Under the nose of a small robot car a trailing wheel swivels through full turns. Design the fork that holds it. In mm from the swivel axis and the floor.

- Wheel: 15.2 across, 20.8 long at its hub, on a steel pin 3.0 x 26 that must stay fast in the fork. Its axis lies 15 from the swivel axis, 7.6 above the floor.
- Swivel pin: 3.5 steel with an 8 mm head, fast in the fork; the head's upper face is 8.0 above the floor.
- Above: a fixed bearing ring, 5.6 across, ends at height 15.65, and the flange round it at 16.0.
- Nearest fixed part in the swing: a sensor 28 from the axis.
- Load: 55 N upward at the wheel, in every swivel position.
- Table edges and floor joints pass underneath.
- 10,000 a year, indoors.

The hardest-worked place is the swivel pin's bore. The bore is 7.6 long, of which a 0.4 lead-in doesn't grip. The wheel's lever puts 55 x 15 = 825 N mm into the other 7.2 mm, and 6 x 825 / (3.5 x 7.2²) is 27 MPa at its ends. Glass-filled nylon holds a pressed pin there with little creep.

To get that length under a bridge only 2.8 thick, a hub 9.6 across hangs from the bridge down to the pin's head. The top face, at 15.6, runs 0.05 under the bearing ring and 0.4 under the flange, so only the small ring rubs.

The arms are up to 2.8 thick and at least 21.2 apart, 0.2 clear of the wheel's hub on each side. Their pin holes are 2.96, a press fit. After rounding, the arms clear the floor by about 3, and the fork sweeps a radius of about 23. The bridge is open over the wheel.

Two mould slides form the arms' outsides, each with a sunk, bevelled field, and the pin holes.

CAD program (CadQuery, mm):

```python
"""Caster fork."""

from math import radians, tan
import cadquery as cq

TRAIL = 15
ROLLER_R = 7.6
FORK_TOP, FORK_IN, FORK_ARM, FORK_BRIDGE, FORK_HUB, FORK_HUB_R = 15.6, 10.6, 2.8, 2.8, 8, 4.8
FORK_SIDE = [(-TRAIL - 4.8, 2.4, 3.7), (4.8, 6, 3), (6.4, FORK_TOP, 0.5), (-6.5, FORK_TOP, 0.5),
             (-11.5, 11.7, 5), (-TRAIL - 2.8, 10.8, 3.7)]
AXLE_PIN = 3
KINGPIN_STEM = 3.5
SIDE = cq.Plane.named("XZ")


def profile(points):
    """A closed outline through (u, v, corner radius) points."""
    face = cq.Face.makeFromWires(cq.Wire.makePolygon([cq.Vector(u, v, 0) for u, v, _ in points], close=True))
    for u, v, r in points:
        corner = cq.Vector(u, v, 0)
        nearest = min(face.Vertices(), key=lambda p: (p.Center() - corner).Length)
        face = face.fillet2D(r, [nearest])
    return face.outerWire()


def turned(points):
    """A solid of revolution about z from (radius, z) points."""
    return cq.Workplane("XZ").polyline(points).close().revolve(360, (0, 0, 0), (0, 1, 0))


FORK_LOW = FORK_TOP - FORK_BRIDGE


def fork_room(low, high, x=0):
    """The room between the fork's arms from low to high; it widens both ways from the bridge's underside."""
    half = [(FORK_IN + abs(z - FORK_LOW) * tan(radians(0.6)), z) for z in (low, high)]
    return (
        cq.Workplane("YZ", origin=(x, 0, 0))
        .polyline([*half, *[(-y, z) for y, z in reversed(half)]])
        .close()
    )


def make_caster_fork():
    """Origin on the swivel axis, at the floor. Each arm has a sunk field with a bevelled edge."""
    arm_out = FORK_IN + FORK_ARM
    outline = profile(FORK_SIDE)

    rim = outline.offset2D(-0.8)[0]
    floor = rim.offset2D(-0.5 * tan(radians(50)), "intersection")[0]
    field = cq.Workplane(
        obj=cq.Solid.makeLoft([
            rim.moved(cq.Location(cq.Vector(0, 0, -arm_out))),
            floor.moved(cq.Location(cq.Vector(0, 0, 0.5 - arm_out))),
        ]).moved(SIDE.location)
    )

    stem = KINGPIN_STEM / 2 - 0.015
    axle = (
        cq.Workplane("XZ")
        .center(-TRAIL, ROLLER_R)
        .circle(AXLE_PIN / 2 - 0.02)
        .extrude(arm_out, both=True)
    )
    return (
        cq.Workplane("XZ")
        .add(outline.moved(SIDE.location))
        .toPending()
        .extrude(arm_out, both=True)
        .cut(fork_room(0, FORK_LOW).extrude(30, both=True))
        .cut(fork_room(FORK_LOW, FORK_TOP + 1, x=-5.5).extrude(-30))
        .union(turned([(0, FORK_LOW), (FORK_HUB_R + 0.1, FORK_LOW), (FORK_HUB_R, FORK_HUB), (0, FORK_HUB)]))
        .cut(turned([(0, FORK_HUB), (stem + 0.3, FORK_HUB), (stem, FORK_HUB + 0.4), (stem, FORK_TOP), (0, FORK_TOP)]))
        .cut(field)
        .cut(field.mirror("XZ"))
        .cut(axle)
    )


result = make_caster_fork()
```
